Three joints of a robot each need a shaft that carries torque from a servo motor into a reducer. One design must serve all three.

All distances are from the motor's mounting face.

- Motor shaft: 32 mm, from a shoulder at 3.9 to its end at 58 mm, with a key 10 mm wide standing 3 mm proud.
- Reducer input: a splined hole, module 2, 16 teeth, 20 degrees, from 174 to 204 mm. Its axis may stray 0.06 mm from the motor's. Ahead of the splines the hole is a plain 40 mm bore, which begins at 119 mm in the nearest case.
- Torque 26 N·m, 65 at peak, reversing, at up to 3,000 rpm.
- In one joint a lip seal for a 38 mm shaft sits at 141 to 148 mm. The reducer side is full of oil and the motor side must stay dry.
- In that joint a 48.3 mm tube crosses at 105 mm, its axis 45 mm from this one.
- It must come off the motor without force on the motor's bearings.
- 4,500 a year.

The crossing tube and the reducer's 40 mm bore fix the waist. The tube's surface is 20.85 mm from this axis, so a 38 mm shaft clears it by 1.85 mm and the bore by 1 mm, and 38 mm is also what the seal wants. The 50 mm hub therefore ends at 70 mm and has tapered down by 78.

The hub slides on the motor shaft. The keyway is 10.1 mm wide, and an M6 set screw at 32 mm bears on the key. The bore stops at 61 mm: carried right through, it would lead oil past the seal. The keyway ends at 56 mm, and against solid steel a slotting tool couldn't run out there. So the bore has a groove of 41 mm diameter from 56 to 61 mm, as the keyway's corners reach 39.9 mm across; that leaves 4.5 mm of wall, and the grinding wheel can run out in it too.

The teeth are cut 0.15 mm thin, so the spline floats by more than the 0.06 mm that the axes can stray, and neither set of bearings is forced. Beside them is a 26.8 mm neck for the hob to run out. At peak it sees only 17 MPa.

Reversing teeth and a seal track at 6 m/s both need a hard skin, so I turn and hob 16MnCr5, case-harden it, and grind the bore and the seal track. The track is plunge-ground, since a spiral left by the feed would pump oil under the lip.

The model, in CadQuery:

```python
"""Input pinion."""

import math
import cadquery as cq

LEAD = 0.5
MAIN_SPLINE = (2, 16, 0.15)  # module, count, backlash
SHAFT_D, SHAFT_L, KEY_W, KEY_H = 32, 58, 10, 3  # IEC 60072 FF215
HUB_KEY_PLAY = (0.1, 0.3)  # a hub's keyway over the motor's key: in width (DIN 6885, sliding seat D10) and in depth
PINION_FROM, PINION_HUB, PINION_TEETH, PINION_TO, PINION_D, PINION_SCREW = 4, 70, 174, 204, 50, 32
A3_SEAL_BORE = 38


def polar(r, angle):
    return r * math.cos(math.radians(angle)), r * math.sin(math.radians(angle))


def tip_d(teeth):
    module, count, _ = teeth
    return module * (count + 2)


def half_tooth(teeth, r):
    """Half the angle of a 20 degree involute tooth at radius r."""
    module, count, backlash = teeth
    pitch_r, pressure = module * count / 2, math.radians(20)
    at = math.acos(min(pitch_r * math.cos(pressure) / r, 1))
    return math.degrees((math.pi * module / 2 - backlash) / (2 * pitch_r) + math.tan(pressure) - pressure - math.tan(at) + at)


def tooth_gaps(teeth, z0, z1):
    """What the hob removes around a gear with a tooth on +x."""
    module, count, _ = teeth
    pitch_r = module * count / 2
    root, tip = pitch_r - 1.25 * module, pitch_r + 1.2 * module
    foot = pitch_r * math.cos(math.radians(20))
    at_foot, at_pitch, at_tip = (half_tooth(teeth, r) for r in (foot, pitch_r, tip))
    step = 360 / count
    gaps = (
        cq.Workplane("XY", origin=(0, 0, z0))
        .circle(tip_d(teeth) / 2 + module)
        .moveTo(*polar(root, at_foot - step))
    )
    for k in range(count):
        middle = k * step
        gaps = (
            gaps.lineTo(*polar(root, middle - at_foot))
            .lineTo(*polar(foot, middle - at_foot))
            .threePointArc(polar(pitch_r, middle - at_pitch), polar(tip, middle - at_tip))
            .lineTo(*polar(tip, middle + at_tip))
            .threePointArc(polar(pitch_r, middle + at_pitch), polar(foot, middle + at_foot))
            .lineTo(*polar(root, middle + at_foot))
        )
    return gaps.close().extrude(z1 - z0)


PINION_NECK = (26.8, PINION_TEETH - 22, PINION_TEETH)  # the hob's run-out: diameter, from, to
PINION_GROOVE = (41, SHAFT_L - 2, SHAFT_L + 3)  # the same for the slotting tool, at the end of the keyway
BORE_R, HUB_R, SEAL_R, TIP_R = SHAFT_D / 2, PINION_D / 2, A3_SEAL_BORE / 2, tip_d(MAIN_SPLINE) / 2
PINION = [
    (0, SHAFT_L + 3),
    (BORE_R, SHAFT_L + 3),
    (BORE_R, PINION_FROM + LEAD),
    (BORE_R + LEAD, PINION_FROM),
    (HUB_R - LEAD, PINION_FROM),
    (HUB_R, PINION_FROM + LEAD),
    (HUB_R, PINION_HUB),
    (SEAL_R, PINION_HUB + 8),
    (SEAL_R, PINION_NECK[1] - 2),
    (TIP_R, PINION_NECK[1]),
    (TIP_R, PINION_TO - 1),
    (TIP_R - 1, PINION_TO),
    (0, PINION_TO),
]


def make_input_pinion():
    """From a main motor's shaft to its reducer."""
    pinion = cq.Workplane("XZ").polyline(PINION).close().revolve(360, (0, 0, 0), (0, 1, 0))

    neck_d, neck_from, neck_to = PINION_NECK
    neck = (
        cq.Workplane("XY", origin=(0, 0, neck_from))
        .circle(PINION_D / 2)
        .circle(neck_d / 2)
        .extrude(neck_to - neck_from)
    )
    groove_d, groove_from, groove_to = PINION_GROOVE
    groove = cq.Workplane("XY", origin=(0, 0, groove_from)).circle(groove_d / 2).extrude(groove_to - groove_from)
    pinion = pinion.cut(neck).cut(groove).cut(tooth_gaps(MAIN_SPLINE, PINION_TEETH, PINION_TO))

    # Keyway and set screw of a hub on a motor's shaft
    keyway = cq.Workplane("XY", origin=(0, 0, PINION_FROM)).box(
        BORE_R + KEY_H + HUB_KEY_PLAY[1],
        KEY_W + HUB_KEY_PLAY[0],
        SHAFT_L - 2 - PINION_FROM,
        centered=(False, True, False),
    )
    screw = (
        cq.Workplane("YZ", origin=(PINION_D / 2, 0, PINION_SCREW))
        .circle(6 / 2)
        .extrude(-(PINION_D - SHAFT_D) / 2)
    )
    return pinion.cut(keyway).cut(screw)


result = make_input_pinion()
```
